- Carries two motors, one above the other, out from a drone's body.
- Datum: body centre and middle plane; r runs outward, z up and down alike.
- Body plates lie at z 35 to 38. Each has a 12.2 mm wide slot at r 46.9 to 52.1, an M3 hole at r 41.5 and a notch, also 12.2 mm wide, from r 64.9 outward. Between the plates a circuit board reaches r 52.3, 13.8 to 17 mm below the middle plane.
- Motor axis at r 254.6. Motor plates lie at z 67 to 70 and battery trays at z 80 to 83, both from r 220.6 outward, with 12.2 mm wide slots at r 229 to 240.2 and 269.5 to 274.7.
- Between them two 330 mm propellers turn about the motor axis at z ±24; keep 4 mm from the tips.
- Each motor lifts 45 N at peak. A landing pushes up on the lower end with 84 N.
- 160 a year, for outdoor use.

Both motors have to hang from one root that stays inside r 85.6, so the arm becomes a C standing on edge, with the propellers in its mouth. Cut from 12 mm phenolic laminate, it is a flat routed profile, and the loads bend it in its own plane.

The limbs are 13 mm deep, and 10 mm at their ends, between motor plate and tray. The upright back is the weakest section at 12 x 12 mm: 84 N at 177 mm gives 14.9 N m, or 52 MPa, about half of what the sheet bears. The back ends at r 84, 5.6 mm from the blade tips.

Two tongues lie against the inner faces of the body plates. A key on each takes the pull, and a cross hole of 6 mm holds a barrel nut for the screw, because a thread cut in laminate would strip. Tenons enter the motor plates and trays, with round reliefs at their roots so that the shoulders seat. The sheet's thickness varies, so the fitting faces are skimmed to size. Top and bottom are alike.

The part in CadQuery (millimetres):

```python
"""Arm. A C on edge: x is the brief's r and y its z, and one flat side lies on z = 0. Heights marked "out" count from the middle plane, up and down alike. Each body plate holds one of its keys, and is screwed to the tongue beside it."""

import math
import cadquery as cq

ROTOR = 180  # motor axis from the body centre, along the drone and across it alike
PLATE = 3
BODY_IN = 35  # inner face of a body plate, out
RIM_IN = BODY_IN + PLATE
MOTOR_FACE = 67  # inner face of a motor plate, out
LIMB_IN = MOTOR_FACE + PLATE
LIMB_TIP = 10  # depth of a limb between motor plate and tray
TRAY_IN = LIMB_IN + LIMB_TIP
TENON_LEAD = 0.5
ROOT_RELIEF = 1.3  # radius at a tenon's root
M3_HOLE = 3.2
ARM_T, ARM_DEPTH, ARM_BEND_R = 12, 13, 90
ARM_BENDS = (125, 192)
ARM_BACK = (72, 84)
ARM_NOSE = 65
ARM_TONGUE, ARM_TONGUE_DEPTH = 36, 12.5  # an arm's two tongues lie against the inner faces of the body plates
ARM_KEY = (47, 52)  # the keys that take the pull of the limbs into the body plates
ARM_BOLT, BARREL_D, BARREL_DROP = 41.5, 6, 6.5  # a screw and a barrel nut draw each tongue to its plate
ARM_NODE = ROTOR * math.sqrt(2)
ARM_STEP, ARM_END = -34.5, 23  # from the motor axis
ARM_TENONS = ((-25.5, -14.5), (15, 20))


def outline(points):
    """A closed wire of straight lines through (x, y) or (x, y, radius of that corner)."""
    corners = []
    for before, here, after in zip(points[-1:] + points[:-1], points, points[1:] + points[:1]):
        p, r = cq.Vector(*here[:2]), here[2] if len(here) > 2 else 0
        a, b = (cq.Vector(*before[:2]) - p).normalized(), (cq.Vector(*after[:2]) - p).normalized()
        half = a.getAngle(b) / 2
        reach = r / math.tan(half)
        corners.append((p + a * reach, p + (a + b).normalized() * (r / math.sin(half) - r) if r else None, p + b * reach))
    last = corners[-1][2]
    profile = cq.Workplane("XY").moveTo(last.x, last.y)
    for start, middle, end in corners:
        if (start - last).Length > 1e-6:
            profile = profile.lineTo(start.x, start.y)
        if middle is not None:
            profile = profile.threePointArc((middle.x, middle.y), (end.x, end.y))
        last = end
    return profile.close()


def mirrored_y(points):
    return points + [(p[0], -p[1], *p[2:]) for p in reversed(points)]


def s_bend(bends, low, high, radius, shift):
    """The two corners of an edge that runs beside an S-shaped centre line, shift above it."""
    slide = shift * math.tan(math.atan2(high - low, bends[1] - bends[0]) / 2)
    return [(bends[0] - slide, low + shift, radius - shift), (bends[1] - slide, high + shift, radius + shift)]


def tenon(span, z, height):
    return [(span[0], z), (span[0], z + height, TENON_LEAD), (span[1], z + height, TENON_LEAD), (span[1], z)]


def tenon_roots(spans, heights):
    """Centres of the reliefs beside the tenons of both limbs."""
    step = 0.75 * ROOT_RELIEF
    return [(x, side * z) for a, b in spans for x in (a - step, b + step) for z in heights for side in (1, -1)]


ARM_LOW, ARM_HIGH = RIM_IN + ARM_DEPTH / 2, TRAY_IN - ARM_DEPTH / 2
BARRELS = [(ARM_BOLT, side * (BODY_IN - BARREL_DROP)) for side in (1, -1)]

tenons = [(ARM_NODE + a, ARM_NODE + b) for a, b in ARM_TENONS]
step, end = ARM_NODE + ARM_STEP, ARM_NODE + ARM_END
back = [(ARM_BACK[0], BODY_IN - ARM_TONGUE_DEPTH, 12), (ARM_TONGUE, BODY_IN - ARM_TONGUE_DEPTH, 2), (ARM_TONGUE, BODY_IN, 1), *tenon(ARM_KEY, BODY_IN, PLATE),
        (ARM_NOSE, BODY_IN), (ARM_NOSE, RIM_IN + 1.5), (ARM_BACK[1], RIM_IN + ARM_DEPTH, 30)]
seat = [(x, z) for x, z in tenon_roots([ARM_KEY, (ARM_NOSE, ARM_BACK[1])], [BODY_IN - 0.6]) if x < ARM_NOSE]
outer = s_bend(ARM_BENDS, ARM_LOW, ARM_HIGH, ARM_BEND_R, ARM_DEPTH / 2) + [p for span in tenons for p in tenon(span, TRAY_IN, PLATE)] + [(end, TRAY_IN)]
inner = s_bend(ARM_BENDS, ARM_LOW, ARM_HIGH, ARM_BEND_R, -ARM_DEPTH / 2) + [(step - 4, MOTOR_FACE), (step - 1, LIMB_IN, 2)]
inner = [(ARM_BACK[1], RIM_IN, 6)] + inner + [p for span in tenons for p in tenon(span, LIMB_IN, 0.2 - PLATE)] + [(end, LIMB_IN)]

reliefs = (
    cq.Workplane("XY")
    .pushPoints(seat + tenon_roots(tenons, [LIMB_IN + 0.6, TRAY_IN - 0.6]))
    .circle(ROOT_RELIEF)
    .extrude(ARM_T)
)
barrels = cq.Workplane("XY").pushPoints(BARRELS).circle(BARREL_D / 2).extrude(ARM_T)
screws = (  # through the tongue, so that the screw's tip stands free
    cq.Workplane("XZ", origin=(ARM_BOLT, 0, ARM_T / 2))
    .circle(M3_HOLE / 2)
    .extrude(RIM_IN, both=True)
)
arm = (
    outline(mirrored_y(back + outer + inner[::-1]))
    .extrude(ARM_T)
    .cut(reliefs)
    .cut(barrels)
    .cut(screws)
)

result = arm
```
